Inside a sewing head's column, this part links a strap on the main shaft's eccentric to the rod end that rocks the needle lever.

Heights are above the eccentric's axis:

- The strap has a flat seat at 28 mm, with an M5 thread 9.5 mm deep.
- The rod end's lower face is at 114 mm. It has a right-hand M5 thread 11 mm deep and is locked by a thin nut, 2.5 mm high.
- The length must adjust by 1.5 mm either way to time the needle.
- The column is 16 mm deep from front to back, and the part's axis runs 6.4 mm from its front wall.
- Load: 135 N, push and pull, 28 times a second.
- Oil mist and lint. 150 a year.

Push and pull at 28 Hz makes this a fatigue part, so the smallest section decides. That is the relief behind each M5 thread, 3.9 mm across: 135 N / 11.8 mm² = 11 MPa, which C45 carries without limit.

The shank is 7 mm bright bar. It gives a 1 mm shoulder round the lower thread, which seats on the strap, and leaves 2.9 mm to the column's front wall.

The shank is 80 mm long, so 6 mm remains below the rod end. The thin nut takes 2.5 mm of that, and the rest is for adjustment. The lower thread is 8 mm long and does not bottom in the strap. The upper one is 15 mm: 9 mm sits in the rod end at the middle setting, with 2 mm more to go.

The bar needs only its two ends turned and threaded, then blackening.

The model, in FreeCAD:

```python
"""Connecting rod. z = 0 is its lower shoulder, on the strap's seat, 28 above the eccentric's axis."""

import math
import FreeCAD as App
import Part
from FreeCAD import Vector

Z = Vector(0, 0, 1)
PITCH = {3: 0.5, 4: 0.7, 5: 0.8, 6: 1, 8: 1.25, 10: 1.5}  # ISO coarse threads
ROD_D, ROD_L, ROD_M, ROD_THREADS = 7, 80, 5, (8, 15)


def turned(corners):
    """The half section (radius, z) of a round piece."""
    points = [Vector(r, 0, z) for r, z in corners]
    return Part.Face(Part.makePolygon(points + points[:1]))


def stub(m, shoulder, length):
    """A threaded stub from its shoulder to its tip, with a relief; length is negative if it points down."""
    way, root, edge = math.copysign(1, length), m / 2 - 0.7 * PITCH[m], 0.7 * PITCH[m]
    relief = shoulder + way * max(2 * PITCH[m], 1.2)
    return [(root, shoulder), (root, relief), (m / 2, relief), (m / 2, shoulder + length - way * edge), (root, shoulder + length), (0, shoulder + length)]


ROD_SECTION = [*stub(ROD_M, 0, -ROD_THREADS[0])[::-1], (ROD_D / 2, 0), (ROD_D / 2, ROD_L), *stub(ROD_M, ROD_L, ROD_THREADS[1])]

result = turned(ROD_SECTION).revolve(Vector(0, 0, 0), Z, 360)
Part.show(result)
```
